This piece closes the output end of a small gearbox, carries the output shaft's bearings and bolts to the user's bracket. Distances run back from the bracket's face.

- Front bearing, 6 × 13 × 5 mm: its outer ring is held tight and stands 0.7 mm proud, as the bracket's pilot.
- Rear bearing, same size, from 8 to 13 mm: it slides in, already on its shaft, against a shim of 0.1 to 0.7 mm (0.3 nominal). Only the outer rings may be touched.
- Bracket screws: eight M2 on a 16.5 mm circle.
- Steel barrel, 22 mm outside: it starts at 3 mm, with a 19.6 mm bore 10.2 mm deep. Four M2.5 screws enter radially at 5.8 mm, 90° apart; their tips end 6 mm from the axis.
- Loads: 6 N m from barrel to bracket; 116 N across the front bearing, 66 N across the rear; 25 N thrust either way.
- Mass matters. 3,000 a year.

The housing is turned from aluminium 6061-T6, which keeps it light, then drilled, tapped and anodised.

A 19.595 mm spigot, 10 mm long, centres it in the barrel, and a 3 mm rim of 22 mm diameter stops against the barrel's end. The front seat is 12.99 mm, a press fit, and 4.3 mm deep, which leaves the bearing 0.7 mm proud. The rear seat is 13.00 mm and 5.3 mm deep, for bearing and shim.

Between them stays a web 3.4 mm thick with an 11.5 mm bore. It stands 0.75 mm high behind each outer ring, clears the inner rings, and takes thrust both ways. The four M2.5 threads run through this web. They leave only 0.25 mm under the front bearing's shoulder, so thrust there relies on the full metal between the screws.

The bracket threads are 4 mm deep and sit 22.5° to either side of the radial screws, which keeps the two sets of holes apart.

CAD program (build123d, mm):

```python
"""Front housing. z = 0 is the spigot's inner end; the bracket's face lies at z = 13."""

from math import cos, radians, sin
from build123d import *

EDGE = 0.2  # broken edges
LEAD = 0.3  # lead-in of fits
REGISTER = 0.005  # off a spigot that centres one piece in the next
TIGHT = 0.01  # interference of a press fit
M2 = 2
M2_PITCH = 0.4
M25 = 2.5
BODY_D = 22
RIM_T = 3
FRONT_SPIGOT_D, FRONT_SPIGOT_L = 19.6, 10
THROUGH_BORE = 11.5
SCREW_INSET = 2.8
SPIGOT_SINK_D = 3.1  # lets the heads seat in the barrel alone
BARREL_SCREW_L = 5
MOUNT_HOLES, MOUNT_CIRCLE, MOUNT_THREAD, MOUNT_DEPTH = 8, 16.5, 4, 5.2  # M2 in the output face
BEARING_OD, BEARING_W = 13, 5  # 686
BEARING_SEAT = BEARING_OD - TIGHT
BEARING_PROUD = 0.7  # the front bearing's outer ring is pressed in, and is the mounting pilot
SHIM_T = 0.3
SLIP_SEAT_L = BEARING_W + SHIM_T  # the rear bearing slides in, already on its shaft
HOUSING_L = FRONT_SPIGOT_L + RIM_T
UP = (Align.CENTER, Align.CENTER, Align.MIN)
QUARTERS = (0, 90, 180, 270)
MOUNT_ANGLES = [(i + 0.5) * 360 / MOUNT_HOLES for i in range(MOUNT_HOLES)]


def polar(radius, angle):
    return radius * cos(radians(angle)), radius * sin(radians(angle))


def radial(radius, z, angles):
    """Places on a cylinder, each with its z axis pointing outward."""
    return [Rot(Z=a) * Pos(radius, 0, z) * Rot(Y=90) for a in angles]


def rims(builder, *places):
    """The circular edges about the z axis at each (diameter, z)."""
    return [e for e in builder.edges().filter_by(GeomType.CIRCLE) for d, z in places
            if abs(2 * e.radius - d) < 1e-4 and (e.arc_center - (0, 0, z)).length < 1e-4]


def disc(d, start, end, mode=Mode.ADD):
    with Locations((0, 0, start)):
        Cylinder(d / 2, end - start, align=UP, mode=mode)


def bore(d, start, end):
    disc(d, start, end, Mode.SUBTRACT)


def barrel_screw_holes(spigot, z):
    with Locations(radial(spigot / 2, z, QUARTERS)):
        CounterSinkHole(M25 / 2, SPIGOT_SINK_D / 2, BARREL_SCREW_L, 90)


with BuildPart() as housing:
    disc(FRONT_SPIGOT_D - REGISTER, 0, FRONT_SPIGOT_L)
    disc(BODY_D, FRONT_SPIGOT_L, HOUSING_L)
    bore(THROUGH_BORE, 0, HOUSING_L)
    bore(BEARING_OD, 0, SLIP_SEAT_L)
    bore(BEARING_SEAT, HOUSING_L + BEARING_PROUD - BEARING_W, HOUSING_L)
    chamfer(rims(housing, (FRONT_SPIGOT_D - REGISTER, 0)), LEAD)
    chamfer(rims(housing, (BODY_D, HOUSING_L), (BEARING_OD, 0), (BEARING_SEAT, HOUSING_L)), EDGE)
    barrel_screw_holes(FRONT_SPIGOT_D, FRONT_SPIGOT_L - SCREW_INSET)
    with Locations([polar(MOUNT_CIRCLE / 2, a) for a in MOUNT_ANGLES]):
        bore(M2, HOUSING_L - MOUNT_THREAD, HOUSING_L)
        bore(M2 - M2_PITCH, HOUSING_L - MOUNT_DEPTH, HOUSING_L)

result = housing.part
```
